Design the shaft of a three-plunger water pump that runs at 1,450 rpm in splash oil. Datum: the middle of the crankcase, on the shaft's axis.

- Three split connecting rods at -57, 0 and +57 mm, their throws 120 degrees apart. Big ends: 40 mm bore, 24 mm wide, chamfered to clear a 2 mm fillet.
- Stroke 14.5 mm; each plunger pushes back with 8.8 kN, and two may push at once.
- Two 32206 taper roller bearings, 30 mm bore and 21.25 mm wide, with inner faces at ±90 mm.
- An oil seal for a 30 mm shaft runs at 121 to 129 mm.
- A belt pulley's bush, 25 mm bore, with an 8 x 7 x 45 mm key centred at 175 mm. The shaft must end by 217 mm.
- The shaft enters the case through a 76 mm side bore.
- 1,000 a year.

With a throw of only 7.25 mm, a 40 mm pin fits wholly inside a 55 mm round: 7.25 + 20 = 27.25 mm against a radius of 27.5. The shaft can therefore be turned from plain bar on offset centres, with no forging die, and it passes the 76 mm bore easily.

Two neighbouring plungers bend the middle pin with about 630 N·m, which is 100 MPa on 40 mm. That reverses with every turn, so I use 42CrMo4, hardened and ground, with 2 mm fillets at the pins.

The pins are 39.92 mm in diameter for 0.08 mm of oil clearance, and 25.5 mm wide for rods of 24. Shoulders of 38 mm locate the bearings at ±90 mm. The 30 mm seat runs on to 130 mm, so the oil seal has a ground surface as well. The shaft then tapers to 25 mm for the pulley and ends at 216 mm. The keyway is 4 mm deep and is milled before hardening.

The part in CadQuery (millimetres):

```python
"""Crankshaft."""

import math

import cadquery as cq

PUMP = (-242, 39, 365)  # the datum's place in the whole machine, from whose origin KEY_Y is measured; the shaft is drawn along y with the datum at 0
PUMP_SHAFT = 25
PUMP_KEY = (8, 7)
KEY_Y, KEY_LENGTH = 214, 45
THROW = 7.25
CYLINDERS = [(-57, 120), (0, 0), (57, 240)]  # y, crank angle
JOURNAL, JOURNAL_WIDTH, WEB, BEARING_BORE, BEARING, BEARING_Y = 40, 25.5, 55, 30, (62, 21.25), 90
JOURNAL_PLAY = 0.08
JOURNAL_FILLET = 2
SEAT = BEARING_BORE + 0.02
SHAFT_END = 216


def turned(profile):
    """A solid of revolution from its outline (diameter, y), closed along the axis."""
    points = [(0, profile[0][1]), *[(d / 2, y) for d, y in profile], (0, profile[-1][1])]
    return cq.Workplane("XY").polyline(points).close().revolve(360, (0, 0, 0), (0, 1, 0))


def keyway(body, shaft, key, y):
    """Cuts the seat of a parallel key, on the +x side of a shaft that lies along y."""
    seat = (
        cq.Workplane("YZ", origin=(shaft / 2 - key[1] / 2 - 0.5, y, 0))
        .slot2D(KEY_LENGTH, key[0])
        .extrude(10)
    )
    return body.cut(seat)


def throw(angle):
    a = math.radians(angle)
    return THROW * math.cos(a), THROW * math.sin(a)


SHAFT_OUTSIDE = [(SEAT - 2, -BEARING_Y - BEARING[1]), (SEAT, 1 - BEARING_Y - BEARING[1]), (SEAT, -BEARING_Y), (38, -BEARING_Y), (38, -82), (WEB, -82),
                 (WEB, 82), (38, 82), (38, BEARING_Y), (SEAT, BEARING_Y), (SEAT, 130), (PUMP_SHAFT, 135), (PUMP_SHAFT, SHAFT_END - 1), (PUMP_SHAFT - 2, SHAFT_END)]

# round a crank pin
room = (
    cq.Workplane("XZ", origin=(0, JOURNAL_WIDTH / 2, 0))
    .circle(JOURNAL)
    .circle((JOURNAL - JOURNAL_PLAY) / 2)
    .extrude(JOURNAL_WIDTH)
    .edges(cq.selectors.RadiusNthSelector(0))
    .fillet(JOURNAL_FILLET)
)

shaft = turned(SHAFT_OUTSIDE)
for y, angle in CYLINDERS:
    x, z = throw(angle)
    shaft = shaft.cut(room.translate((x, y, z)))
shaft = keyway(shaft, PUMP_SHAFT, PUMP_KEY, KEY_Y - PUMP[1])

result = shaft
```
